- Joins the leg of an 11.5 kg drone to the middle of its landing skid.
- Datum: the skid's axis, z = 0, at mid-length; the leg rises square to it along z; mm. On the ground the leg, and z with it, leans 15° from upright about the skid's axis.
- Leg: carbon tube 16 x 14, ending at z 7.5, with a 3.2 cross hole at z 23 parallel to the skid.
- Skid: one unbroken carbon tube 12 x 10, with a 2.5 cross hole at mid-length, square to both tubes.
- Rubber caps on the skid's ends, 20 across, touch the ground. The joint must stay clear of it when standing, but may touch in a hard landing.
- Load: 56 N up at each cap, 180 from the middle. Neither tube may turn or slide.
- Wet grass, grit, 0 to 55 °C.
- A hundred are needed each year.

Two thin tubes must meet at a right angle without being crushed, so they are bonded into deep bores and also pinned. A milled 6061 body suits a hundred a year and needs no mould. It is anodised, bores and holes too, because bare aluminium corrodes against wet carbon fibre.

The skid passes through a bar 44 mm long and 14 mm across. Against 20 mm caps that leaves 3 mm to the ground; a harder landing brings the bar down as a stop. At the edge of the central block, 56 N x 168 mm / 117 mm³ = 80 MPa in the bar alone, before web and tube help.

A 5 mm web, 17 mm high at the middle and falling to 9 mm at the ends, leads this bending into the leg's collar. The collar is 20 mm across and grips 22.5 mm of leg.

Bores are 0.15 mm over the tubes for epoxy. An M3 cross bolt on flat seats holds the leg, and a 2.5 mm spring pin holds the skid. Roots have 3.2 mm fillets for the cutter.

CAD program (build123d, mm):

```python
"""Tee. Both tubes are bonded in with epoxy; a bolt through the leg and a pin through the skid keep them from turning or sliding."""

import math
from build123d import *

LEG_D = 16
SKID_D = 12
M3_CLEAR = 3.2
BORE_PLAY = 0.15
TEE_D, TEE_H, TEE_BAR_D, TEE_BAR_L, TEE_SEAT, TEE_BLOCK_L, TEE_BLOCK_H = 20, 30, 14, 44, 7.5, 24, 10
TEE_WEB_T, TEE_WEB_H, TEE_WEB_TOP, TEE_WEB_END, TEE_FILLET = 5, 17, 13, 9, 3.2
TEE_SCREW_Z, TEE_FACE_Y, TEE_FACE_D = 23, 9.3, 7
SPRING_PIN_D = 2.5
UP, DOWN = (Align.CENTER, Align.CENTER, Align.MIN), (Align.CENTER, Align.CENTER, Align.MAX)
SIDE = Plane.XZ  # sketches of x and z
END = Plane.YZ  # sketches of y and z


def drill(d, depth, lead_in=0.0):
    """A hole down from each current place, with its lead-in."""
    Cylinder(d / 2, depth, align=DOWN, mode=Mode.SUBTRACT)
    if lead_in:
        Cone(d / 2, d / 2 + lead_in, lead_in, align=DOWN, mode=Mode.SUBTRACT)


def tangent(spot, centre, radius, side):
    """Where a line from the spot touches the circle; side 1 has the circle on the line's right."""
    bearing = math.atan2(spot[1] - centre[1], spot[0] - centre[0]) - side * math.acos(radius / math.dist(spot, centre))
    return centre[0] + radius * math.cos(bearing), centre[1] + radius * math.sin(bearing)


def web_roots(sketch, radius):
    return sketch.vertices().filter_by(lambda v: abs(abs(v.X) - TEE_WEB_T / 2) < 0.01 and abs(math.hypot(v.X, v.Y) - radius) < 0.01)

x, z = tangent((TEE_D / 2, TEE_BLOCK_H), (0, 0), TEE_BAR_D / 2, 1)
with BuildPart() as tee:
    with BuildSketch(SIDE):
        Circle(TEE_BAR_D / 2)
        Polygon((x, z), (TEE_D / 2, TEE_BLOCK_H), (-TEE_D / 2, TEE_BLOCK_H), (-x, z), align=None)
    extrude(amount=TEE_BLOCK_L / 2, both=True)
    with BuildSketch(SIDE) as bar:
        Circle(TEE_BAR_D / 2)
        Rectangle(TEE_WEB_T, TEE_WEB_H, align=(Align.CENTER, Align.MIN))
        fillet(web_roots(bar, TEE_BAR_D / 2), TEE_FILLET)
    extrude(amount=TEE_BAR_L / 2, both=True)
    with BuildSketch(Plane.XY.offset(TEE_BLOCK_H)) as collar:
        Circle(TEE_D / 2)
        Rectangle(TEE_WEB_T, TEE_BAR_L)
        fillet(web_roots(collar, TEE_D / 2), TEE_FILLET)
    extrude(amount=TEE_WEB_H - TEE_BLOCK_H)
    with Locations((0, 0, TEE_WEB_H)):
        Cylinder(TEE_D / 2, TEE_H - TEE_WEB_H, align=UP)
    with BuildSketch(END):
        Polygon((TEE_WEB_TOP, TEE_WEB_H), (TEE_BAR_L / 2, TEE_WEB_END), (TEE_BAR_L / 2, TEE_WEB_H), align=None)
        mirror(about=Plane.YZ)
    extrude(amount=TEE_D / 2, both=True, mode=Mode.SUBTRACT)
    with Locations((0, 0, TEE_H)):
        drill(LEG_D + BORE_PLAY, TEE_H - TEE_SEAT, 0.5)
    for s in (1, -1):
        with Locations(Plane((0, s * TEE_BAR_L / 2, 0), z_dir=(0, s, 0))):
            drill(SKID_D + BORE_PLAY, TEE_BAR_L / 2, 0.5)
        with Locations(Plane((0, s * TEE_D / 2, TEE_SCREW_Z), z_dir=(0, s, 0))):
            drill(TEE_FACE_D, TEE_D / 2 - TEE_FACE_Y)
            drill(M3_CLEAR, TEE_D / 2)
    with Locations(END.offset(TEE_D / 2)):
        drill(SPRING_PIN_D, TEE_D)

result = tee.part
```
